Close the outer side of a camera fork's arm, and stop the camera's tilt. 300 a year. Height is measured from the arm's outer face, length from the tilt axis.

The arm is 48 high, runs 101 to the rear and ends in a 24 mm radius in front, with two flats on it, 1.2 deep, 22° above and below straight ahead; the cover follows them. On its face stand gears of 14.4 tip radius, 4.5 high (hubs 5.1), centred from 0 to 54.4; the trunnion's end with its circlip, radius 8.1, 6.5 high; and a clutch at 76, up to 8.8 in radius and 7.5 high. A 3 mm pin, 7.3 high, circles the trunnion at radius 9.5, pointing forward when the camera looks ahead. It must travel 135° each way and be stopped just beyond; the drive can push with 0.7 N m.

M2 threads lie 20 to either side at 0, 31, 62 and 93, and 20 ahead. The arm's face is 40 from the roll axis; nothing may pass 52 from it. Sewage to 10 m outside, 0.7 bar gas inside.

The cover has to be shallow, sealed and able to take the stop's knock, so it is milled from aluminium 6061-T6 and nickel-plated.

It is 9 thick. A square edge would reach sqrt(49² + 24²) = 54.6 from the roll axis. The edge is therefore rounded over 11 mm down to a 1.4 rim, which brings the sweep to 51.2.

Inside, the gear room is 5.3 deep and 31 wide, leaving 0.8 above the teeth and 0.2 above the hubs. Only trunnion, clutch and stop pin get deeper wells, 7.7, with 1.3 of roof left. Over the largest of these, 11.5 in radius, 1 bar gives about 6 MPa.

The pin runs in a 4 mm wide curved slot and meets its ends at 137°. The stop force is 0.7 N m / 9.5 mm = 74 N, taken by solid metal. Nine M2 screws, sunk to a 2 mm seat, press the cover on a 1 mm O-ring that lies inside the screw line.

CAD program (FreeCAD, mm):

```python
"""Arm cover."""

import math
import FreeCAD as App
import Part
from FreeCAD import Vector

CLEAR = {2: 2.2, 2.5: 2.9, 3: 3.4, 5: 5.5}
SQUEEZE = 0.8  # an O-ring or gasket keeps this share of its thickness
THIN_CORD, THIN_GROOVE = 1, 1.5
DISC_Y = 27
FINE_M = 0.8
PINION_Z = 20
TILT_Z = 34
TILT_Y, TILT_RANGE = -74, 135
BASE_END = DISC_Y - TILT_Y
FORK_R = 24
FACET_ANGLE, FACET_DEPTH = 22, 1.2  # flats on the arms' noses
TILT_IDLERS = [k * FINE_M * TILT_Z for k in (1, 2)]
TILT_MOTOR_Y = TILT_IDLERS[1] + FINE_M * (TILT_Z + PINION_Z) / 2
STOP_R, STOP_W = 9.5, 4
SHELL_T, SHELL_RIM, SHELL_ROUND = 9, 1.4, 11  # arm cover: thickness, upright rim, width of its rounded edge
SHELL_ROOM, SHELL_DEPTH, SHELL_WELL, SHELL_SEAT, SHELL_RING_R = 15.5, 5.3, 7.7, 2, 17
SHELL_SCREW_R = 20
SHELL_SCREWS = [(-SHELL_SCREW_R, 0)] + [(y, z) for y in (0, 31, 62, 93) for z in (-SHELL_SCREW_R, SHELL_SCREW_R)]
UP = Vector(0, 0, 1)
DOWN = Vector(0, 0, -1)


def polar(r, angle):
    return Vector(r * math.cos(math.radians(angle)), r * math.sin(math.radians(angle)), 0)


def at_height(points, z):
    return [Vector(x, y, z) for x, y in points]


def line(start, end):
    return Part.LineSegment(start, end).toShape()


def arc(start, middle, end):
    return Part.Arc(start, middle, end).toShape()


def drill(piece, table):
    """Cuts the holes of a table out of the piece that is being built."""
    for name, d, depth, spots, out in table:
        for spot in spots:
            piece = piece.cut(Part.makeCylinder(d / 2, depth, spot, -out))
    return piece


def stadium(start, end, r):
    return Part.Face(Part.Wire([
        line(Vector(start, -r, 0), Vector(end, -r, 0)),
        arc(Vector(end, -r, 0), Vector(end + r, 0, 0), Vector(end, r, 0)),
        line(Vector(end, r, 0), Vector(start, r, 0)),
        arc(Vector(start, r, 0), Vector(start - r, 0, 0), Vector(start, -r, 0)),
    ]))


def nose_facets():
    facet = Part.makeBox(FORK_R, FORK_R, SHELL_T, Vector(FORK_R - FACET_DEPTH, -FORK_R / 2, 0))
    return [facet.rotated(Vector(0, 0, 0), UP, angle) for angle in (180 - FACET_ANGLE, 180 + FACET_ANGLE)]


STOP_ARC = TILT_RANGE - 1  # the pin meets the slot's end 3 degrees further on


def stop_slot():
    start, end = 180 - STOP_ARC, 180 + STOP_ARC
    inner, outer = STOP_R - STOP_W / 2, STOP_R + STOP_W / 2
    start_tip = polar(STOP_R, start) + polar(STOP_W / 2, start - 90)
    end_tip = polar(STOP_R, end) + polar(STOP_W / 2, end + 90)
    return Part.Face(Part.Wire([
        arc(polar(outer, start), polar(outer, 180), polar(outer, end)),
        arc(polar(outer, end), end_tip, polar(inner, end)),
        arc(polar(inner, end), polar(inner, 180), polar(inner, start)),
        arc(polar(inner, start), start_tip, polar(outer, start)),
    ]))


# name, diameter, depth, spots, the way their mouths face
SHELL_HOLES = [
    ("screws", CLEAR[2], SHELL_SEAT, at_height(SHELL_SCREWS, SHELL_SEAT), UP),
    ("screw heads", 4.2, SHELL_T - SHELL_SEAT, at_height(SHELL_SCREWS, SHELL_T), UP),
    ("clutch well", 20, SHELL_WELL, [Vector(TILT_MOTOR_Y, 0, 0)], DOWN),
    ("trunnion well", 17, SHELL_WELL, [Vector(0, 0, 0)], DOWN),
]
SHELL_ARC = (SHELL_ROUND**2 + (SHELL_T - SHELL_RIM) ** 2) / 2 / (SHELL_T - SHELL_RIM)  # radius of the rounded edge, which runs out into the flat


def shell_room():
    return stadium(0, TILT_MOTOR_Y, SHELL_ROOM)


def shell_seal_line(by):
    """The outline of the seal's middle, grown by a distance."""
    r = SHELL_RING_R + by
    end = BASE_END - (FORK_R - SHELL_RING_R) + by
    corner = 5 + by
    low = Vector(end - corner, corner - r, 0)
    high = Vector(end - corner, r - corner, 0)
    return Part.Face(Part.Wire([
        line(Vector(0, -r, 0), Vector(end - corner, -r, 0)),
        arc(Vector(end - corner, -r, 0), low + polar(corner, -45), Vector(end, corner - r, 0)),
        line(Vector(end, corner - r, 0), Vector(end, r - corner, 0)),
        arc(Vector(end, r - corner, 0), high + polar(corner, 45), Vector(end - corner, r, 0)),
        line(Vector(end - corner, r, 0), Vector(0, r, 0)),
        arc(Vector(0, r, 0), Vector(-r, 0, 0), Vector(0, -r, 0)),
    ]))


def shell_section(start, end):
    """From start, where the cover is flat, to its rim at end."""
    flat_end = Vector(end - SHELL_ROUND, 0, SHELL_T)
    rim = Vector(end, 0, SHELL_RIM)
    centre = flat_end - Vector(0, 0, SHELL_ARC)
    middle = (math.pi / 2 + math.atan2(rim.z - centre.z, SHELL_ROUND)) / 2
    outline = Part.makePolygon([flat_end, Vector(start, 0, SHELL_T), Vector(start, 0, 0), Vector(end, 0, 0), rim])
    edge = arc(rim, centre + Vector(SHELL_ARC * math.cos(middle), 0, SHELL_ARC * math.sin(middle)), flat_end)
    return Part.Face(Part.Wire(outline.Edges + [edge]))


side = shell_section(0, FORK_R).rotated(Vector(0, 0, 0), UP, 90)
half = side.extrude(Vector(BASE_END, 0, 0))
cover = half.fuse(half.mirror(Vector(0, 0, 0), Vector(0, 1, 0))).removeSplitter()
lengthwise = shell_section(0, BASE_END).translated(Vector(0, -2 * FORK_R, 0))
cover = cover.common(lengthwise.extrude(Vector(0, 4 * FORK_R, 0)))
cover = cover.fuse(side.revolve(Vector(0, 0, 0), UP, 180)).removeSplitter()
for facet in nose_facets():
    cover = cover.cut(facet)
cover = cover.cut(shell_room().extrude(UP * SHELL_DEPTH))
cover = cover.cut(stop_slot().extrude(UP * SHELL_WELL))
groove_depth = UP * (THIN_CORD * SQUEEZE)
groove = shell_seal_line(THIN_GROOVE / 2).extrude(groove_depth).cut(shell_seal_line(-THIN_GROOVE / 2).extrude(groove_depth))
cover = cover.cut(groove)
cover = drill(cover, SHELL_HOLES)

result = cover.removeSplitter()
Part.show(result)
```
